Please design the open vessel that carries samples into a laboratory tube furnace; we need 2,000 a year, cheaply.

Heights count from the lowest line of the furnace tube's floor. The vessel lies loose on that floor, in bores of 55 or 50 mm, and must right itself if rolled. Nothing may stand above 25 mm. The sample space may be 110 mm long at most, and the whole vessel 130 mm.

A rod of 4 to 6 mm pushes and pulls it from one end. The rod's tip is bent down, reaches 15 mm below the rod and enters from above.

It holds 45 ml level and carries 50 g; vessel and sample together stay under 100 g. It must survive being held level, loaded, by the end the rod uses, and a 10 N pull along the tube.

Expect 1000 °C for hours, quick cooling, oxygen, vacuum and dilute acids. Purity: 99.9% or better.

Heat, quick cooling, acid and purity together point to clear fused quartz. Half of a 45 × 2.5 mm tube rights itself and clears the 50 mm bore by 5 mm. At 100 mm long and 22 mm high it holds about 52 ml and weighs 38 g, so 88 g loaded.

The ends are domes of R 27 with R 15 knuckles, which leave no corner for residue. A tube is flame-closed into a capsule with a ring across one tip, then slit into two vessels, which halves the ring welds.

The ring has an 11 mm hole for the 6 mm rod. It sits flush with the rim, so the 15 mm tip stays 7 mm above the floor. It is 4 mm thick: held level, 0.86 N × 59 mm over 18.7 mm³ gives 2.7 MPa, against 7 MPa allowed for scratched quartz. A 10.5 mm neck with R 1.5 blends joins it to the dome without a notch. Cut edges are rounded to R 0.6.

CAD program (FreeCAD, mm):

```python
"""Trough."""

import math

import FreeCAD as App
import Part
from FreeCAD import Vector

LENGTH = 100
WIDTH = 45
HEIGHT = 22
WALL = 2.5
CROWN = 27  # radius over the tip of each dome
KNUCKLE = 15  # radius from the dome into the straight part
RADIUS = WIDTH / 2  # the hull is fully round underneath
OVERALL = 118
RING_D = OVERALL - LENGTH
RING_BORE = 11
RING_THICK = 4
RING_X = (LENGTH + RING_D) / 2
RING_DROP = RADIUS - HEIGHT + RING_THICK  # from the tube's axis to the underside of the ring
NECK_WIDTH = 10.5
BLEND = 1.5
EDGE = 0.6  # fire-polished edges


def make_face(curves):
    return Part.Face(Part.Wire([c.toShape() for c in curves]))


def capsule_section(inset=0):
    """Half the lengthwise section of the closed tube, so far inside its skin."""
    crown = CROWN - inset
    knuckle = KNUCKLE - inset
    dome_x = LENGTH / 2 - CROWN
    knuckle_y = RADIUS - KNUCKLE
    angle = math.asin(knuckle_y / (crown - knuckle))  # where dome and knuckle meet
    knuckle_x = dome_x + (crown - knuckle) * math.cos(angle)

    def on_dome(side, a):
        return Vector(side * (dome_x + crown * math.cos(a)), crown * math.sin(a), RADIUS)

    def on_knuckle(side, a):
        return Vector(side * (knuckle_x + knuckle * math.cos(a)),
                      knuckle_y + knuckle * math.sin(a), RADIUS)

    middle = (angle + math.pi / 2) / 2
    tip_1, tip_2 = on_dome(1, 0), on_dome(-1, 0)
    meet_1, meet_2 = on_dome(1, angle), on_dome(-1, angle)
    top_1 = Vector(knuckle_x, RADIUS - inset, RADIUS)
    top_2 = Vector(-knuckle_x, RADIUS - inset, RADIUS)
    return make_face([
        Part.Arc(tip_1, on_dome(1, angle / 2), meet_1),
        Part.Arc(meet_1, on_knuckle(1, middle), top_1),
        Part.LineSegment(top_1, top_2),
        Part.Arc(top_2, on_knuckle(-1, middle), meet_2),
        Part.Arc(meet_2, on_dome(-1, angle / 2), tip_2),
        Part.LineSegment(tip_2, tip_1),
    ])


def revolve_section(section):
    return section.revolve(Vector(0, 0, RADIUS), Vector(1, 0, 0), 360)


# Pull ring and neck
ring_z = RADIUS - RING_DROP
neck_x = RING_X - RING_D / 2 - WALL
blend_y = NECK_WIDTH / 2 + BLEND
blend_angle = math.asin(blend_y / (RING_D / 2 + BLEND))
blend_x = RING_X - (RING_D / 2 + BLEND) * math.cos(blend_angle)


def on_blend(side, a):
    return Vector(blend_x + BLEND * math.cos(a), side * (blend_y - BLEND * math.sin(a)), ring_z)


blend_middle = (blend_angle + math.pi / 2) / 2
end_1 = Vector(neck_x, -NECK_WIDTH / 2, ring_z)
end_2 = Vector(neck_x, NECK_WIDTH / 2, ring_z)
neck_1 = Vector(blend_x, -NECK_WIDTH / 2, ring_z)
neck_2 = Vector(blend_x, NECK_WIDTH / 2, ring_z)
ring_1, ring_2 = on_blend(-1, blend_angle), on_blend(1, blend_angle)
plan = make_face([
    Part.LineSegment(end_1, neck_1),
    Part.Arc(neck_1, on_blend(-1, blend_middle), ring_1),
    Part.Arc(ring_1, Vector(RING_X + RING_D / 2, 0, ring_z), ring_2),
    Part.Arc(ring_2, on_blend(1, blend_middle), neck_2),
    Part.LineSegment(neck_2, end_2),
    Part.LineSegment(end_2, end_1),
])
trough = plan.extrude(Vector(0, 0, 2 * RING_DROP))
trough = trough.cut(Part.makeCylinder(RING_BORE / 2, 2 * RING_DROP, Vector(RING_X, 0, ring_z)))
flat_edges = [e for e in trough.Edges if abs(e.CenterOfMass.z - RADIUS) > RING_DROP / 2]
trough = trough.makeFillet(EDGE, flat_edges)

# Hull, blended into the neck
trough = trough.fuse(revolve_section(capsule_section()))
neck_edges = [e for e in trough.Edges
              if all(neck_x + 0.1 < v.X < LENGTH / 2 - 0.1 for v in e.Vertexes)]
trough = trough.makeFillet(BLEND, neck_edges)

# Room for the sample
trough = trough.cut(revolve_section(capsule_section(WALL)))

# Rim, level with the top of the ring
trough = trough.cut(Part.makeBox(2 * OVERALL, 2 * WIDTH, WIDTH, Vector(-OVERALL, -WIDTH, HEIGHT)))
rim = max(trough.Faces, key=lambda f: f.CenterOfMass.z)
trough = trough.makeFillet(EDGE, rim.Edges)

result = trough
Part.show(result)
```
